The pressure gauge of a gas tank must be readable at the front of the bay, far from the tank wall. Please design the part that carries it and leads the gas to it. It also houses a small valve that shuts when the gauge is unscrewed.

All distances run back from the gauge's shoulder. The gauge has a G1/4 spigot 13 mm long and seals on a copper ring 14 × 18 × 1.5 mm. The valve's seat screws in from the front: M10 × 1, 8 mm long, under an 11 mm head whose shoulder lies at 21 mm. Behind it a 6 mm poppet and a 6 mm spring need room, and the spring's foot stands at 46.5 mm.

The tank wall's outer face is at 171 mm. It is 3 mm stainless 304 with a 16.2 mm hole. The joint there is permanent and gas-tight at 0.4 bar gauge. A wiring harness passes 11.8 mm from the axis. 2,000 a year, indoors.

One turned bar of 304 does it, with a single joint to the tank: a 16 mm spigot, 3 mm long, drops into the wall's hole and is welded gas-tight to the same steel. The body is 20 mm thick. That clears the harness by 1.8 mm, gives the 18 mm copper ring a full face, and leaves 3.4 mm of wall outside the G1/4 thread.

The front is bored in steps from one end, so thread, valve and spring share an axis. After 13 mm of G1/4 comes the seat's shoulder, then M10 × 1, then a 6.8 mm chamber. The chamber guides the 6 mm spring and lets gas pass round it.

From the rear a 12 mm drill goes in 122 mm, about ten diameters. Only a short 4 mm throat joins it to the chamber, and the ledge around that throat carries the spring. Drilling 4 mm all the way would have meant 32 diameters.

The model, in OpenSCAD:

```openscad
// Gauge stem. Carries the gas from the tank through the self-sealing valve to the gauge's G1/4
// z runs from the tank toward the gauge, whose shoulder lies at z = 35; the brief's distances run back from there.

$fn = 96;
eps = 0.01;

TANK = -136;
TANK_T = 3;
GAUGE_SEAT = 35;
GAUGE_RING = 1.5;  // copper ring under the gauge's shoulder
STEM_END = GAUGE_SEAT - GAUGE_RING;
STEM_SPIGOT = 16;
STEM_BORE = 12;
STEM_BORE_END = -17;
STEM = 20;
GAUGE_SPIGOT = 13;
VALVE = 14;
VALVE_THREAD = 10;
VALVE_PITCH = 1;
VALVE_CORE = 9;  // tap drill
VALVE_TAP = 9.5;
VALVE_CHAMBER = 6.8;
VALVE_THROAT = 4;
POPPET = 1.5;
VALVE_SPRING_FITTED = 13;  // fitted length
VALVE_FLOOR = POPPET - VALVE_SPRING_FITTED;
G14 = 13.16;  // pipe thread G1/4
G14_PITCH = 1.337;
G14_CORE = 11.8;  // tap drill
DRILL_POINT = 140;
EDGE = 0.5;

rear = TANK - TANK_T;

function drill_tip(d) = d / 2 / tan(DRILL_POINT / 2);

// The modules below draw half sections (radius, z) to revolve.

// Turned piece, both ends chamfered
module body() {
    polygon([
        [VALVE_THROAT / 2, rear],
        [STEM_SPIGOT / 2 - EDGE, rear],
        [STEM_SPIGOT / 2, rear + EDGE],
        [STEM_SPIGOT / 2, TANK],
        [STEM / 2, TANK],
        [STEM / 2, STEM_END - EDGE],
        [STEM / 2 - EDGE, STEM_END],
        [VALVE_THROAT / 2, STEM_END]
    ]);
}

module bore() {
    polygon([
        [0, rear - eps],
        [STEM_BORE / 2, rear - eps],
        [STEM_BORE / 2, STEM_BORE_END],
        [0, STEM_BORE_END + drill_tip(STEM_BORE)]
    ]);
}

// Blind thread, downward from the face at that height. The tap drill runs on for three pitches.
module tapped(d, pitch, core, face, depth) {
    floor_z = face - depth - 3 * pitch;
    polygon([
        [0, face + eps],
        [d / 2 + 0.3, face + eps],
        [d / 2 + 0.3, face],
        [d / 2, face - 0.3],
        [d / 2, face - depth],
        [core / 2, face - depth],
        [core / 2, floor_z],
        [0, floor_z - drill_tip(core)]
    ]);
}

module valve_seat() {
    thread_end = VALVE - VALVE_TAP;
    core_end = thread_end - 3 * VALVE_PITCH;
    polygon([
        [0, STEM_END + eps],
        [G14_CORE / 2, STEM_END + eps],
        [G14_CORE / 2, VALVE],
        [VALVE_THREAD / 2, VALVE],
        [VALVE_THREAD / 2, thread_end],
        [VALVE_CORE / 2, thread_end],
        [VALVE_CORE / 2, core_end],
        [VALVE_CHAMBER / 2, core_end],
        [VALVE_CHAMBER / 2, VALVE_FLOOR],
        [0, VALVE_FLOOR]
    ]);
}

module stem() {
    rotate_extrude()
        difference() {
            body();
            bore();
            tapped(G14, G14_PITCH, G14_CORE, STEM_END, GAUGE_SPIGOT);
            valve_seat();
        }
}

stem();
```
